The front half of a humanoid robot's torso shell reaches from the waist to the neck, about 1,150 to 1,520 mm above the floor, and meets the back half in an upright plane 11 mm behind the neck axis, drawn together by screws at 134 mm either side and 1,215 high, 162 and 1,318, and 100 and 1,490. It leaves room for a throat piece that widens from 92 mm at 1,430 to 168 mm at 1,530, and for arm openings 94 mm wide from 1,332 to 1,474, centred 7 mm behind the neck axis. A 2 mm stretch cover round the 252 mm wide waist, with a 46 x 4 mm slot in the middle of its front at 1,224, is bonded inside its lower edge and tugs as the robot bends, and a 36 x 5.5 mm speaker at 1,275 in the middle must be heard but not seen; 20 a year.

It is the largest piece in view and likely to be restyled, so at this volume I print it in PA12 and paint it. The wall is 2.5 mm, and the shell lies at 40° in the printer's chamber.

At the lower edge the shell is filled inward until it meets the waist's surface. That gives the stretch cover a broad face to bond to, where a bare 2.5 mm edge would peel. In front, a bevelled arch rises under the breast and shows the waist.

The speaker sits from behind in a 36.4 mm socket, in a thick boss. A duct 20 mm wide leads down from its front and opens behind the waist's cover, so the sound comes out through the cover's slot under the breast and the front stays unbroken. Left open, the speaker's back sounds into the same space and cancels the front's sound. At 500 Hz the two paths differ by at most 25 mm in a wavelength of 686 mm, which leaves under a quarter of the sound pressure. So I print a closed cup along with the shell, 36 mm across and 15 mm deep, and bond it over the speaker's back, clear of the duct's mouth and with the lead sealed where it passes. It is a piece of its own, which the program below doesn't draw. The little air in it stiffens the cone and thins the lowest tones, which speech can spare.

Six bosses along the seam carry 5 mm pegs with 2.3 mm holes for screws that come through the back half. No screw shows from the front.

By themselves these bosses are too slender. They are 8.6 mm posts, rooted in the front skin 60 to 90 mm ahead of the seam, and they stand 8 to 15 mm clear of the side and shoulder walls. Without ribs they together resist a shift along the seam plane with about 20 N/mm (3EI/L³ each, PA12 at 1,700 MPa). A 20 N tug from the waist's cover would so move the shell by 1 mm, more than the 0.6 mm seam. A 2.5 mm thick rib therefore ties each boss to the nearest wall along its last 25 mm before the seam. Even bent across their thickness, the four side ribs hold the walls to their bosses with about 300 N/mm (the same formula, 13 mm from wall to boss centre), and the tug shifts them by under 0.1 mm, besides the wall's own give.

The back half's posts give as well. I ask its designer for the same ribs, 2.5 mm thick along the first 25 mm behind the seam; without them the seam still shifts.

CAD program (CadQuery, mm):

```python
"""Chest."""

import math
import cadquery as cq

HEIGHT = 1780
SPINE_Y = 5  # the plane of the hip, waist and neck yaw axes
SHOULDER_Y = 12
DECK_Z = 1469
WALL, SEAM, BOSS_D = 2.5, 0.6, 8.6
PEG_D = 5
NECK_D = 92
CREASE_ROW, BREAST_LEVEL = (1306, -187, 187, -137, 131, 2.9, 3.1, 80), 0.42  # the share of the half width over which the breast's crease runs level
RIB_ROWS = [(1150, -141, 141, -110, 124, 2.5, 2.5, 0), (1196, -157, 157, -117, 127, 2.5, 2.7, 14), (1250, -177, 177, -125, 130, 2.6, 2.9, 42), CREASE_ROW]
CHEST_ROWS = [CREASE_ROW, (1350, -187, 187, -128, 131, 3, 3.1, 58), (1395, -186, 186, -115, 127, 3.1, 3.2, 35), (1432, -185, 185, -101, 118, 3.1, 3.1, 17),
              (1458, -182, 182, -86, 107, 2.9, 2.9, 6), (1477, -175, 175, -73, 96, 2.4, 2.4, 0), (1501, -129, 129, -50, 80, 2.3, 2.3, 0),
              (1522, -82, 82, -14, 58, 2.6, 2.6, 0)]
FLANK = [(130, 1140), (193, 1380)]  # the flat facet under each arm: x, z
ARCH = ([(135, -55, 1140, 0), (98, -104, 1196, 200), (58, -127, 1251, 22)], [(116, -58, 1140, 0), (85, -99, 1186, 200), (50, -119, 1234, 14)])
HEM = [(200, 1168), (124, 1168), (62, 1252, 24)]  # up to here the chest is thick, and the waist cover is bonded to it: x, z
COLLAR = [(46, 1430, 14), (84, 1530)]
ARMHOLE = (94, 1332, 1474)  # width, bottom, top
WAIST_ARCS = [(220, 8.5), (75, 70), (170, 11.5)]  # the waist from its middle out to its side: radius and angle of each arc
WAIST_MIDDLE, WAIST_FLAT = 50, 2.4  # the flats in its middle and between two arcs
WAIST_FRONT = (-96, 7)  # y at the belt, and how far it leans out
BELT_Z = 1076
CHEST_SEAM_Y = 16
TIE_RIB = 25  # how far ahead of the seam a rib ties each boss to the nearest wall
CHEST_TIES = [(-134, 1215), (134, 1215), (-162, 1318), (162, 1318), (-100, 1490), (100, 1490)]
FAR = 400  # beyond any piece
TILT = -40
SPEAKER, SPEAKER_SIZE = (0, -116, 1275), (36, 5.5)


def polar(radius, angle, centre=(0, 0)):
    return centre[0] + radius * math.cos(math.radians(angle)), centre[1] + radius * math.sin(math.radians(angle))


def both(half):
    """Points or corners, followed by their mirror images across u = 0."""
    return [*half, *[(-u, *rest) for u, *rest in reversed(half)]]


def rim(corners):
    """A closed wire through corners (x, y, z, radius)."""
    ends, edges = [], []
    for before, corner, after in zip([corners[-1], *corners[:-1]], corners, [*corners[1:], corners[0]]):
        at = cq.Vector(*corner[:3])
        back, on = (cq.Vector(*before[:3]) - at).normalized(), (cq.Vector(*after[:3]) - at).normalized()
        radius, half = corner[3], back.getAngle(on) / 2
        ends.append((at + back * (radius / math.tan(half)), at + on * (radius / math.tan(half))))
        if radius:
            middle = at + (back + on).normalized() * (radius / math.sin(half) - radius)
            edges.append(cq.Edge.makeThreePointArc(ends[-1][0], middle, ends[-1][1]))
    edges += [cq.Edge.makeLine(a[1], b[0]) for a, b in zip(ends, [*ends[1:], ends[0]]) if (a[1] - b[0]).Length > 1e-5]
    return cq.Wire.assembleEdges(edges)


def outline(corners):
    """A sketch through corners (u, v) or (u, v, radius)."""
    return cq.Sketch().face(rim([(u, v, 0, radius[0] if radius else 0) for u, v, *radius in corners]))


def at_y(y):
    """A workplane across y, with (x, z) as its coordinates. It extrudes toward the front."""
    return cq.Workplane("XZ", origin=(0, y, 0))


def section(z, x0, x1, y0, y1, front, back, sweep=0):
    """A closed curve at height z, which rises by sweep toward both sides. Fullness 2 is an ellipse, 4 nearly square."""
    points = []
    for quarter, power in enumerate((back, front, front, back)):
        turns = [math.radians(90 * (quarter + 1 + k / 90)) for k in range(91)]
        swell = lambda v: math.copysign(abs(round(v, 12)) ** (2 / power), v)
        fine = [cq.Vector((x0 + x1 + (x1 - x0) * swell(math.cos(t))) / 2, (y0 + y1 + (y1 - y0) * swell(math.sin(t))) / 2, z) for t in turns]
        run = [0]
        for a, b in zip(fine, fine[1:]):
            run.append(run[-1] + (b - a).Length)
        for s in [run[-1] * k / 6 for k in range(6)]:
            i = max(j for j, r in enumerate(run) if r <= s)
            points.append(fine[i] + (fine[i + 1] - fine[i]) * ((s - run[i]) / (run[i + 1] - run[i])))
    points = [p + cq.Vector(0, 0, sweep * max((abs(p.x) / x1 - BREAST_LEVEL) / (1 - BREAST_LEVEL), 0) ** 1.5) for p in points]
    return cq.Wire.assembleEdges([cq.Edge.makeSpline(points, periodic=True, parameters=[float(k) for k in range(25)])])


def even(rows):
    """Rows at even steps, on curves that pass through the given ones and never overshoot them."""
    steps = [math.hypot(b[0] - a[0], max(abs(v - u) for u, v in zip(a[1:5], b[1:5]))) for a, b in zip(rows, rows[1:])]
    rates = [[(v - u) / h for u, v in zip(a, b)] for a, b, h in zip(rows, rows[1:], steps)]
    slopes = [rates[0], *([2 * p * q / (p + q) if p * q > 0 else 0 for p, q in zip(a, b)] for a, b in zip(rates, rates[1:])), rates[-1]]
    out, count = [], 2 * len(rows)
    for i in range(count):
        s, k = i * sum(steps) / (count - 1), 0
        while k < len(steps) - 1 and s > steps[k]:
            s, k = s - steps[k], k + 1
        t, h = s / steps[k], steps[k]
        out.append([(1 + 2 * t) * (1 - t) ** 2 * a + t * (1 - t) ** 2 * h * p + t * t * (3 - 2 * t) * b + t * t * (t - 1) * h * q
                    for a, b, p, q in zip(rows[k], rows[k + 1], slopes[k], slopes[k + 1])])
    return out


def body(rows, then, wall=0.0, past=0.0):
    """A smooth solid through rows; then: more rows, which go on from a crease at the last one.
    With a wall it is the room inside, whose ends lie further out by past."""
    rows = even(rows)
    crease = len(rows)
    rows += even(then)[1:]
    if wall:
        near = [(rows[max(k - 1, 0)], rows[min(k + 1, len(rows) - 1)]) for k in range(len(rows))]
        slopes = [[(b[i] - a[i]) / (b[0] - a[0]) * (-1) ** i for i in range(1, 5)] for a, b in near]
        lifts = [-past, *[wall * math.sin(math.atan(sum(flare) / 4)) for flare in slopes[1:-1]], past]
        for row, flare, lift in zip(rows, slopes, lifts):
            row[0] += lift
            for i, s in enumerate(flare, 1):
                row[i] -= (wall * math.hypot(1, s) - lift * s) * (-1) ** i
    sections = [section(*row) for row in rows]
    faces = [cq.Face.makeFromWires(sections[0]), cq.Face.makeFromWires(sections[-1])]
    for run in (sections[:crease], sections[crease - 1:]):
        faces += [face for face in cq.Solid.makeLoft(run).Faces() if face.geomType() != "PLANE"]
    return cq.Workplane(obj=cq.Solid.makeSolid(cq.Shell.makeShell(faces)))


def trunk(wall=0.0):
    flank = [(x - wall, z) for x, z in FLANK]
    between = at_y(FAR).polyline(both([*flank, (flank[-1][0], HEIGHT)])).close().extrude(2 * FAR)
    return body(RIB_ROWS, CHEST_ROWS, wall, 1 if wall else 0).intersect(between)


def waist_front():
    """The front of the waist, drawn at the middle of the belt: its y points into the body, and its z up the waist."""
    at, heading, corners = (WAIST_MIDDLE / 2, 0), 0, []
    for radius, angle in WAIST_ARCS:
        reach = radius * math.tan(math.radians(angle / 2))
        corners.append((*polar(reach, heading, at), radius))
        heading += angle
        at = polar(reach + WAIST_FLAT, heading, corners[-1])
    y, lean = WAIST_FRONT[0], math.radians(WAIST_FRONT[1])
    belt = cq.Plane(origin=(0, y, BELT_Z), xDir=(1, 0, 0), normal=(0, -math.sin(lean), math.cos(lean)))
    return cq.Workplane(belt).workplane(offset=-60).placeSketch(outline(both([*corners, (at[0], FAR)]))).extrude(280)


x, y, z = SPEAKER
d, depth = SPEAKER_SIZE

# the room inside, less the ribs, the speaker's seat, the thick hem and the screw posts
room = trunk(WALL)
for tie_x, tie_z in CHEST_TIES[:4]:  # out to the side walls
    middle = (tie_x + math.copysign(FAR, tie_x)) / 2
    room = room.cut(at_y(CHEST_SEAM_Y).center(middle, tie_z).rect(FAR - abs(tie_x), WALL).extrude(TIE_RIB))
for tie_x, tie_z in CHEST_TIES[4:]:  # up to the shoulders
    room = room.cut(at_y(CHEST_SEAM_Y).center(tie_x, tie_z + FAR / 2).rect(WALL, FAR).extrude(TIE_RIB))
room = room.cut(at_y(y).center(x, z).circle(22).extrude(FAR + y))
hem = at_y(CHEST_SEAM_Y).placeSketch(outline(both([(HEM[0][0], 1100), *HEM]))).extrude(CHEST_SEAM_Y + FAR)
room = room.cut(hem.cut(waist_front()))
room = room.cut(at_y(FAR).pushPoints(CHEST_TIES).circle(BOSS_D / 2).extrude(2 * FAR))

# the bevelled arch over the belly: it goes on straight to y = 0
outer, inner = ARCH
flat = lambda corners, level: [(u, level, w, r) for u, _, w, r in corners]
arch = cq.Solid.makeLoft([rim(both(c)) for c in (flat(outer, -FAR), outer, inner, flat(inner, 0))], True)

collar = at_y(CHEST_SEAM_Y).placeSketch(outline(both(COLLAR))).extrude(CHEST_SEAM_Y + FAR)
neck = cq.Workplane("XY", origin=(0, SPINE_Y, DECK_Z)).circle((NECK_D + 6) / 2).extrude(HEIGHT - DECK_Z)
armhole = cq.Workplane("XY").box(FAR - 140, ARMHOLE[0], ARMHOLE[2] - ARMHOLE[1]).edges("|X").fillet(42)

part = trunk().cut(room).cut(cq.Workplane(obj=arch)).cut(collar).cut(neck)
for side in (-1, 1):
    part = part.cut(armhole.translate((side * (FAR + 140) / 2, SHOULDER_Y, (ARMHOLE[1] + ARMHOLE[2]) / 2)))

# the front half, with pegs that screws draw into the rear half
part = (
    part.cut(at_y(FAR).rect(2 * FAR, 4 * HEIGHT).extrude(FAR - CHEST_SEAM_Y + SEAM / 2))
    .union(at_y(CHEST_SEAM_Y + 2).pushPoints(CHEST_TIES).circle(PEG_D / 2).extrude(3))
    .cut(at_y(CHEST_SEAM_Y + 2).pushPoints(CHEST_TIES).circle(2.3 / 2).extrude(9))
)

part = (
    part.cut(at_y(y).center(x, z).circle((d + 0.4) / 2).extrude(depth))  # a closed cup, a piece of its own, is bonded over the speaker's back
    .cut(at_y(y).center(x, z).circle((d - 4) / 2).extrude(depth + 1.5))  # room for the cone
    .cut(at_y(y).center(x, z - 12).rect(20, 24).extrude(depth + 1.5))  # the sound duct
)

# a long cover is drawn aslant, as it lies in the printer's chamber
result = part.rotate((0, 0, 0), (1, 0, 0), TILT)
```
